In a clamp's toggle linkage, two steel eyes turn on pins under high load and short swings. Each eye needs a lining that can be replaced.

- Eye: 17.5 mm bore, 10 mm wide, with a link running 0.1 mm from each face
- Pin: 14.3 mm, hardened and ground
- Play once fitted: 0.04 mm, since the linkage's lock depends on it
- Load: up to 8.8 kN, in one direction
- Motion: swings of up to 81°, about 3 million times
- Lubrication: grease put in at assembly
- Need: 5,000 a year

A load of 8.8 kN on a 14.3 mm pin in a 10 mm wide eye asks for a hard lining, so that wear doesn't soon add to the 0.04 mm of play. The bush is therefore 100Cr6, turned, hardened through to 62 HRC and ground inside and out.

The outside is 17.54 mm, a 0.04 mm press in the eye. Pressing closes the bore by about 0.025 mm, so it is ground to 14.365 mm and ends at 14.34.

A groove 1.2 mm wide and 15.1 mm in diameter holds grease at mid-length. With it and the 0.3 mm inner chamfers, 8.2 mm of width bears: 8,800 / (14.3 × 8.2) = 75 MPa. The bush is as long as the eye is wide, so pressed flush it leaves the side play alone. Chamfers of 0.5 mm outside start it in the eye.

CAD program (CadQuery, mm):

```python
"""Pivot bush. Its groove is packed with molybdenum grease before the pin goes in."""

import cadquery as cq

LEAD_IN = 0.5
BLOCK_BREAK = 0.3
PIVOT_D = 14.3
PIN_PLAY = 0.04
EYE_D, EYE_PRESS = 17.5, 0.04
BUSH_SHRINK = 0.025  # what a bush's bore loses when it is pressed in
BUSH_D, BUSH_BORE = EYE_D + EYE_PRESS, PIVOT_D + PIN_PLAY + BUSH_SHRINK
BUSH_GROOVE_D, BUSH_GROOVE = 15.1, 1.2
TONGUE = 10


def sleeve(bore, outer, length, lead=0):
    """A ring or pin about Z, centred on the origin, with its outer edges chamfered."""
    ring = cq.Workplane("XY").cylinder(length, outer / 2)
    if lead:
        ring = ring.edges("%CIRCLE").chamfer(lead)
    if bore:
        ring = ring.faces(">Z").workplane().hole(bore)
    return ring


bush = (
    sleeve(BUSH_BORE, BUSH_D, TONGUE, LEAD_IN)
    .edges(cq.selectors.RadiusNthSelector(0))
    .chamfer(BLOCK_BREAK)
    .cut(cq.Workplane("XY").cylinder(BUSH_GROOVE, BUSH_GROOVE_D / 2))
)

result = bush
```
